- Carries the gearbox that turns a mast, with its pinion hanging below.
- Datum: pinion axis; x points away from the mast, whose axis is at x = -294.
- Stands on three 30 mm posts at (0, ±100) and (98, 0), each with an M10 thread in its top.
- Gearbox on top: flange 150, pilot 80, four M8 screws on a 132 circle at 45°.
- The pinion must be adjustable by at least 1.5 mm to set its mesh.
- An M12 x 1 proximity switch points down at (-92, 0).
- Keep 180 mm clear of the mast's axis. The box's walls are 117 and 167 mm from the pinion axis, at 45° to x.
- Load: 10 kN at the pinion's teeth, x = -42, at peak torque.
- Inside a closed box; 12 a year.

Setting the mesh is easiest if the whole drive moves as one, so gearbox and switch sit on a single plate that shifts on its posts. The post holes are 15.5 mm for M12 screws, which gives 1.75 mm each way under hardened 24 mm washers.

The plate is 12 mm S355, laser-cut, with the gearbox's 80 mm seat bored afterwards. Its M8 and M12 x 1 threads run through the full thickness, so the switch needs only a lock nut.

The outline is a blunt kite round the three posts, with large corner radii. It ends 108 mm toward the mast, 186 mm from the mast's axis, and its corners stay inside the box.

The price of adjustment is that friction alone holds the plate. At peak the worst screw has to resist about 5.5 kN sideways, and the load reverses. The mesh should be checked after the first hard stops.

Class 12.9 M10 screws would be too weak for that: 51 kN of preload at a friction of 0.12 holds 6.1 kN, only 1.1 times the load. So the screws are M12 x 35 of class 12.9, fully tightened, on faces free of paint and oil. With 74 kN of preload each holds about 8.9 kN, 1.6 times the load. The posts' designer is asked for M12 threads in place of M10, at least 22 mm deep.

The model, in FreeCAD:

```python
"""Slew shelf."""

import math

import FreeCAD as App
import Part
from FreeCAD import Vector


def ring(pcd, count, start=0):
    """Spots on a pitch circle."""
    turns = [math.radians(start + 360 * k / count) for k in range(count)]
    return [(pcd / 2 * math.cos(a), pcd / 2 * math.sin(a)) for a in turns]


CLEAR = {4: 4.5, 5: 5.5, 6: 6.6, 8: 9, 10: 11, 12: 13.5, 20: 22}  # ISO 273 medium
LEAD_IN = 0.5
SHELF = dict(t=12, posts=[(0, -100), (98, 0), (0, 100)], switch=(-92, 0))
INLINE_BOX = dict(pcd=132, pilot=80)
SWITCH = dict(d=12)


def outline(points, z=0):
    """A face through corners (x, y) or (x, y, radius)."""
    ends = []
    for before, corner, after in zip([points[-1], *points], points, [*points[1:], points[0]]):
        here = Vector(corner[0], corner[1], z)
        if len(corner) == 2:
            ends.append((here, None, here))
            continue
        u = (Vector(before[0], before[1], z) - here).normalize()
        v = (Vector(after[0], after[1], z) - here).normalize()
        half, r = u.getAngle(v) / 2, corner[2]
        reach = r / math.tan(half)
        crown = here + (u + v).normalize() * (r / math.sin(half) - r)
        ends.append((here + u * reach, crown, here + v * reach))
    edges = []
    for (start, crown, end), (following, _, _) in zip(ends, ends[1:] + ends[:1]):
        if crown is not None:
            edges.append(Part.Arc(start, crown, end).toShape())
        if (following - end).Length > 1e-5:
            edges.append(Part.makeLine(end, following))
    return Part.Face(Part.Wire(edges))


def slab(points, t, z=0):
    """Extrudes an outline upward from z."""
    return outline(points, z).extrude(Vector(0, 0, t))


def holes(shape, d, z0, z1, spots=((0, 0),)):
    """Cuts round holes from z0 up to z1."""
    return shape.cut([Part.makeCylinder(d / 2, z1 - z0, Vector(x, y, z0)) for x, y in spots])


def lead_in(shape, d, z, at=(0, 0)):
    """Chamfers the mouth of a bore that opens upward at z."""
    return shape.cut(Part.makeCone(d / 2, d / 2 + LEAD_IN, LEAD_IN, Vector(*at, z - LEAD_IN)))


def seat(shape, d, z0, z1, at=(0, 0)):
    """A fitted bore whose mouth, at z1, has a lead-in."""
    return lead_in(holes(shape, d, z0, z1, [at]), d, z1, at)


(_, side), (nose, _), back = SHELF["posts"][2], SHELF["posts"][1], SHELF["switch"][0] - 16
part = slab([(back, -40, 20), (0, -side - 34, 30), (nose + 36, 0, 30), (0, side + 34, 30), (back, 40, 20)], SHELF["t"])
part = seat(part, INLINE_BOX["pilot"], 0, SHELF["t"])
part = holes(part, 8, 0, SHELF["t"], ring(INLINE_BOX["pcd"], 4, 45))
part = holes(part, CLEAR[12] + 2, 0, SHELF["t"], SHELF["posts"])  # wide for M12, to set the mesh
part = holes(part, SWITCH["d"], 0, SHELF["t"], [SHELF["switch"]])  # M12 x 1

result = part.removeSplitter()
Part.show(result)
```
